A small field cart has a box-shaped body, 340 mm wide and 650 long outside, that needs a floor. Datum: the centre of the floor, x across, y along.

- Close the body's underside against mud and splashes (IP54, with sealant in the seams).
- The side walls bring M6 threads at x ±155, y ±95 and ±280.
- Three cross bars rest on the floor, with M6 threads at x 0 and ±90, at y -312.5, -30 and +312.5. All screws enter from below.
- The bars carry a 9 kg battery. Wheel loads go into the walls and end panels.
- The tyres' inner faces are at x ±238.
- The floor rides about 112 mm above soil and stones, and people grip its edge when they lift the cart.
- Every kilogram counts. 20 a year.

This is a flat cover with seventeen holes, so I cut it by laser from 2.5 mm 5052 sheet and bend nothing. At 430 x 676 mm it weighs about 2 kg; steel of the same thickness would be near 6.

The plate stands out 45 mm beyond each side wall and 13 mm beyond each end. The side edges still keep 23 mm from the tyres. The holes are 6.6 mm, which gives the M6 screws a little room to find threads in five separate pieces.

Hands meet the rim, so both its edges are chamfered 0.3 mm and the corners rounded to 12 mm. Powder coat goes on after that, against wet soil.

The part in build123d (millimetres):

```python
"""Base plate."""

from build123d import *

BODY_W = 340
BODY_L = 650
SHEET = 2.5
BASE_W, BASE_L, BASE_R = 430, 676, 12
BODY_X = BODY_W / 2
BODY_Y = BODY_L / 2
WALL_Y = BODY_Y - SHEET
FLANGE_HOLE = 15
SEAM_X = BODY_X - FLANGE_HOLE
FOOT_Y = (-280, -95, 95, 280)
BAR = 20
BAR_Y = (-WALL_Y + BAR / 2, -30, WALL_Y - BAR / 2)
BAR_FOOT_X = (-90, 0, 90)
CLEAR = {3: 3.4, 4: 4.5, 5: 5.5, 6: 6.6, 8: 9, 10: 11}
EDGE_BREAK = 0.3  # on the cut edges that hands meet


def rounds(plane, spots, d, length, mode=Mode.ADD):
    """Round bosses on a plane of the piece that is being built."""
    with BuildSketch(plane) as sketch:
        with Locations(*spots):
            Circle(d / 2)
    extrude(sketch.sketch, amount=length, mode=mode)


def holes(plane, spots, d, depth):
    rounds(plane, spots, d, depth, Mode.SUBTRACT)


def blocks(plane, spots, w, h, length, r=0, mode=Mode.ADD):
    """Rectangular pads with corners of radius r."""
    with BuildSketch(plane) as sketch:
        with Locations(*spots):
            RectangleRounded(w, h, r) if r else Rectangle(w, h)
    extrude(sketch.sketch, amount=length, mode=mode)


BASE_SPOTS = [*((s * SEAM_X, y) for s in (-1, 1) for y in FOOT_Y), *((x, y) for y in BAR_Y for x in BAR_FOOT_X)]


def base_plate_blank():
    with BuildPart() as part:
        blocks(Plane.XY, [(0, 0)], BASE_W, BASE_L, SHEET, BASE_R)
        holes(Plane.XY, BASE_SPOTS, CLEAR[6], SHEET)
    return part.part


blank = base_plate_blank()

with BuildPart() as part:
    add(blank)
    chamfer([edge for face in part.faces().filter_by(Axis.Z) for edge in face.outer_wire().edges()], EDGE_BREAK)

result = part.part
```
